At the top of a lift, a vertical ball screw hangs from a pair of angular contact bearings, 20 × 47 × 28 mm together. This part holds the pair on a 15.9 mm thick aluminium plate. With the screw's axis and the plate's top face as datum, the plate has a 56 mm bore and four M6 threads on a 65 mm circle. The screw's shoulder puts the lower end of the bearings 4 mm below the datum; the screw is 25 mm thick under it. A flat cap closes the top and must also hold the outer ring. A pulley turns from 36 mm above the plate. The load is 533 N standing and up to 1,400 N either way when the lift meets a stop. Make 120 a year for a dry, closed column.

Everything here is round about one axis, so the housing is turned from C45 bar, with bore and spigot concentric.

A spigot of 55.96 mm, 8 mm long, centres it in the plate. The bearing seat, 47 H7, runs down into that spigot to 4 mm below the plate's face, where the screw's shoulder needs it. This leaves a wall of 4.5 mm round the bearing and a 4 mm thick floor with a 40 mm hole for the screw. The floor carries the load in shear: 1,400 / (π × 47 × 4) = 2.4 MPa.

The flange is 76 mm across and 24 mm high, so bearings of full width end flush with its top and one flat cap covers both. Four 6.6 mm holes let the same screws hold cap and housing.

A flat cap alone does not surely hold the outer ring. Each bearing made for pairing may be 0.25 mm under its nominal width, so even in a seat of exactly 28 mm the pair can lie 0.5 mm below the cap and shift by that much when the load turns upward. The seat is therefore turned 28.0 to 28.1 mm deep, which leaves a pair 0 to 0.6 mm below the flange. That gap is measured at assembly and filled with shim rings, up to 0.7 mm thick together, that stand 0.05 to 0.1 mm above the flange for the cap to press on. They are 40 mm inside, like the floor's hole, and 46.8 mm outside, so that they drop into the seat.

Steel expands like the bearing rings, so the fit stays as it is when the column warms up. Blackening adds almost no thickness, and the H7 bore needs no masking.

The part in CadQuery (millimetres):

```python
"""Bearing housing."""

import cadquery as cq

FREE = {3: 3.4, 4: 4.5, 5: 5.5, 6: 6.6, 8: 9, 10: 11}
HOUSING_D, HOUSING_H, SPIGOT_D, SPIGOT_H = 76, 24, 56, 8
THRUST_BEARING = (20, 30, 47, 28)
HOUSING_SCREWS = {"radius": 65 / 2, "startAngle": 45, "angle": 360, "count": 4}
# The seat's depth is 28 +0.1/0; shims on the outer ring stand 0.05 to 0.1 above the flange
SPIGOT_R, THRUST_R, THRUST_FLOOR = SPIGOT_D / 2 - 0.02, THRUST_BEARING[2] / 2, HOUSING_H - THRUST_BEARING[3]
HOUSING_SPIGOT = [(SPIGOT_R - 0.5, -SPIGOT_H), (SPIGOT_R, 0.5 - SPIGOT_H), (SPIGOT_R, 0)]
HOUSING_BORE = [(THRUST_R + 0.5, HOUSING_H), (THRUST_R, HOUSING_H - 0.5), (THRUST_R, THRUST_FLOOR), (20, THRUST_FLOOR), (20, -SPIGOT_H)]


def turned(*corners):
    """Revolves an outline of (radius, z) about z."""
    return cq.Workplane("XZ").polyline(corners).close().revolve(360, (0, 0, 0), (0, 1, 0))


housing = (
    turned(*HOUSING_SPIGOT, (HOUSING_D / 2, 0), (HOUSING_D / 2, HOUSING_H), *HOUSING_BORE)
    .faces(">Z")
    .workplane(origin=(0, 0, HOUSING_H))
    .polarArray(**HOUSING_SCREWS)
    .hole(FREE[6], HOUSING_H)
)

result = housing
```
